The suction blower of a robot vacuum cleaner turns at 20,000 rpm and would make the whole chassis hum if it stood on it directly. This part carries the blower in its cradle. Datum: the cradle's rim, on the blower's axis.

- Cradle: an upright plastic ring, 35 mm inside and 39 mm outside at the rim, its bore narrowing slightly downward. The chassis floor lies 10.8 mm below the rim.
- Blower: 120 g, with a flat-bottomed housing 3 mm above the rim. Its motor, 30 mm across, hangs 10 mm down from the housing.
- A foam seal presses on the blower from above.
- Torque reaction up to 0.016 N m; the motor gets warm.
- Fitted by hand, without screws.
- 100,000 a year.

No hard path may remain between motor and cradle, so a soft sleeve fills the space on the side and below the housing. Silicone stays soft when warm. It is pressed in a simple mould, since the shape is a plain ring with one straight groove in its bore.

The sleeve goes 8 mm down into the cradle. Its bore is 30 mm, like the motor. About 2.7 mm of wall is squeezed into the 2.5 mm between motor and ring, 7%, so the motor holds by friction. That also takes the torque.

A bore of 28.4 mm, which the motor would stretch, is too tight to fit by hand: 3.5 mm of wall would be squeezed by nearly 30%. Silicone of about 40 Shore A (E about 1.5 MPa), shut in between motor and ring, then presses back with at least 4/3 x 1.5 x 0.29 = 0.58 MPa. On the 7 mm of motor inside the ring, 660 mm², that makes 380 N, so at a friction of 0.5 the motor needs a push of about 190 N. At 7% the same sum gives a push of about 50 N, and its friction still holds 0.7 N m. A 1 mm bevel at the top of the bore starts the motor.

The motor also closes the cradle like a piston. On its last 7 mm it would squeeze 8.3 cm³ of air into 3.4 cm³, which pushes back with about 100 N. A groove along the bore, 2 mm wide and 1.2 mm deep, lets this air out.

A flange 3 mm thick lies on the rim and carries the housing. It is 41 mm across, so it covers the 39 mm ring with 1 mm to spare all round.

The last millimetre of the sleeve tapers to 34.2 mm, to start it in the cradle. The motor ends 3.8 mm above the chassis floor.

CAD program (build123d, mm):

```python
"""Blower boot."""

from build123d import *

BLOWER_Z = 26
CRADLE_R = 17.5
CRADLE_Z = 23
MOTOR_R = 15
ADD = Mode.ADD
CUT = Mode.SUBTRACT
ASIDE = Mode.PRIVATE


def shape(points):
    """A closed outline; a third number rounds that corner."""
    with BuildSketch() as outline:
        with BuildLine():
            Polyline(*[p[:2] for p in points], close=True)
        make_face()
        for x, y, *r in points:
            if r:
                fillet(outline.vertices().sort_by_distance((x, y, 0))[0], r[0])
    return outline.sketch


def put(solids, mode=ADD):
    if mode != ASIDE:
        add(solids, mode=mode)
    return Compound(list(solids))


def spun(profile, mode=ADD, at=(0, 0), start=0, arc=360):
    """Revolves a half section (r, z) about an upright axis."""
    section = Plane.XZ * (shape(profile) if isinstance(profile, list) else profile).face()
    return put([Pos(*at) * Rot(0, 0, start) * Solid.revolve(section, arc, Axis.Z)], mode)


with BuildPart() as boot:
    # the bore is as wide as the motor, with a bevel at its top to start it
    spun([(MOTOR_R, -8), (CRADLE_R - 0.4, -8), (CRADLE_R + 0.1, -7), (CRADLE_R + 0.2, 0), (CRADLE_R + 3, 0), (CRADLE_R + 3, BLOWER_Z - CRADLE_Z),
          (MOTOR_R + 1, BLOWER_Z - CRADLE_Z), (MOTOR_R, BLOWER_Z - CRADLE_Z - 1)])
    with Locations((0, MOTOR_R, -2.5)):  # groove that lets out the air under the motor
        Box(2, 2.4, 12, mode=CUT)

result = boot.part
```
